Under the elbow of a robot's inner arm is a well with the heads of the joint's screws. Please design its lid, which keeps dust and fingers out and comes off when the joint is serviced.

Measure upward from the arm's underside. The arm has a round recess there, 124.6 mm across and 3 mm deep. In its floor are four M3 threads, 7 mm long, on a 111 mm circle at 45°. The screw heads in the well end 5.5 mm above the underside. Nothing may hang below the arm, because fixtures on the bench pass close under it.

It carries no load beyond a knock by hand. The robot works indoors. Yearly need: 600.

A flat disc is enough, cut by laser from 5052-H32 sheet, which is light and doesn't rust where paint is scratched.

At 3 mm it fills the recess and lies flush with the arm. The screw heads above it are then 2.5 mm away, so the disc needs no dishing. The diameter is 124 mm, which leaves 0.3 mm all round for paint and for the position of the threads.

Screw heads may not stand out either, so the four holes are countersunk for M3. The sink takes 1.7 mm of the thickness and leaves 1.3 mm of straight hole under it. About 3 mm of sheet remains between each sink and the rim. Laser cutting gives the outline, and the holes are drilled and countersunk in a jig.

The model, in CadQuery:

```python
"""Elbow cap, drawn upside down: z = 0 lies against the recess's floor, and the countersunk face at z = 3 is flush with the arm's underside."""

import cadquery as cq

CLEAR = {2: 2.4, 3: 3.4, 4: 4.5, 5: 5.5, 6: 6.6, 8: 9, 10: 11}
SUNK_HEAD = {3: (6.72, 2), 4: (8.96, 2.5)}  # ISO 10642 head and key
CAP_THICK = 3
ELBOW_CAP_D = 124

cap = (
    cq.Workplane("XY")
    .circle(ELBOW_CAP_D / 2)
    .extrude(CAP_THICK)
    .faces(">Z")
    .workplane(origin=(0, 0, CAP_THICK))
    .polarArray(111 / 2, 45, 360, 4)
    .cskHole(CLEAR[3], SUNK_HEAD[3][0], 90)
)

result = cap
```
